A projection head folds its beam with glass mirrors of 72 × 62 × 2 mm, corners R 5, and each needs a cell that holds it at 45° between two upright cheeks. The cheeks are 8 mm thick and stand 76 mm apart, centred on the mirror. Their holes lie on a line 2 mm behind the mirror's rear face: M3 screws 41 mm and 3 mm dowels 30 mm to each side of its centre. The screws are 16 mm long and the dowels 14 mm, both from the cheeks' outer faces. One of the two mirrors is half-silvered, so light must also pass through from behind. The cell has to keep its angle after the optics are aligned, and must not reflect stray light. Sixty are used a year.

Angle and a clear view are what count, so the cell is a flat frame milled from aluminium plate, 92 × 76 × 8 mm, and anodised black.

The mirror lies in a pocket 2 mm deep and 0.3 mm larger all round, flush with the front. It rests on a ledge 3 mm wide and is glued there. The window behind it is 66 × 56 mm, so light can pass the half mirror. The same cell serves the fold mirror.

The 76 mm width fills the space between the cheeks. Four M3 threads in its edges clamp it, and the end bars are 13 mm wide there to hold them. Once the angle is right, four 3 mm dowels are reamed through cheek and cell together. They sit behind the ledge, in 10 mm of metal, and their holes stop 3 mm short of the window.

The part in CadQuery (millimetres):

```python
"""Mirror cell."""

import math
import cadquery as cq

PITCH = {3: 0.5, 4: 0.7, 5: 0.8, 6: 1, 8: 1.25, 10: 1.5, 12: 1.75, 16: 2}
TAP_DRILL = {3: 2.5, 4: 3.3, 5: 4.2, 6: 5, 8: 6.8, 10: 8.5, 12: 10.2, 16: 14}
FRAME_T = 8
CHEEK_Y = 38
CELL, MIRROR, CELL_WINDOW = (92, 2 * CHEEK_Y, 8), (72, 62, 2), (66, 56)
SCREW_M, SCREW_LENGTH, SCREW_X = 3, 16, 41
DOWEL_D, DOWEL_LENGTH, DOWEL_X = 3, 14, 30
HOLE_Z = -CELL[2] / 2 + MIRROR[2]


def drill(body, x, y, d, depth):
    """Holes at -x and x, drilled inward from both -y and y."""
    for side in (-1, 1):
        plane = cq.Plane(origin=(0, side * y, HOLE_Z), xDir=(1, 0, 0), normal=(0, side, 0))
        body = body.cut(cq.Workplane(plane).pushPoints([(-x, 0), (x, 0)]).circle(d / 2).extrude(-depth))
    return body


def tap(body, x, y, m, depth):
    """A blind thread, with the tap drill running on beyond it."""
    body = drill(body, x, y, m, depth)
    return drill(body, x, y, TAP_DRILL[m], depth + math.ceil(2 * PITCH[m]))


def ream(body, x, y, d, depth):
    body = drill(body, x, y, d, depth)
    return drill(body, x, y, d - 0.2, depth + 0.5)


top = cq.Workplane("XY", origin=(0, 0, MIRROR[2]))
cell = top.rect(CELL[0], CELL[1]).extrude(-CELL[2])
for size, depth in (((MIRROR[0] + 0.6, MIRROR[1] + 0.6), MIRROR[2]), (CELL_WINDOW, CELL[2])):
    cell = cell.cut(top.rect(*size).extrude(-depth).edges("|Z").fillet(4.5))

cell = tap(cell, SCREW_X, CHEEK_Y, SCREW_M, math.ceil(SCREW_LENGTH - FRAME_T + 1.5 * PITCH[SCREW_M]))
cell = ream(cell, DOWEL_X, CHEEK_Y + FRAME_T, DOWEL_D, DOWEL_LENGTH + 0.5)

result = cell
```
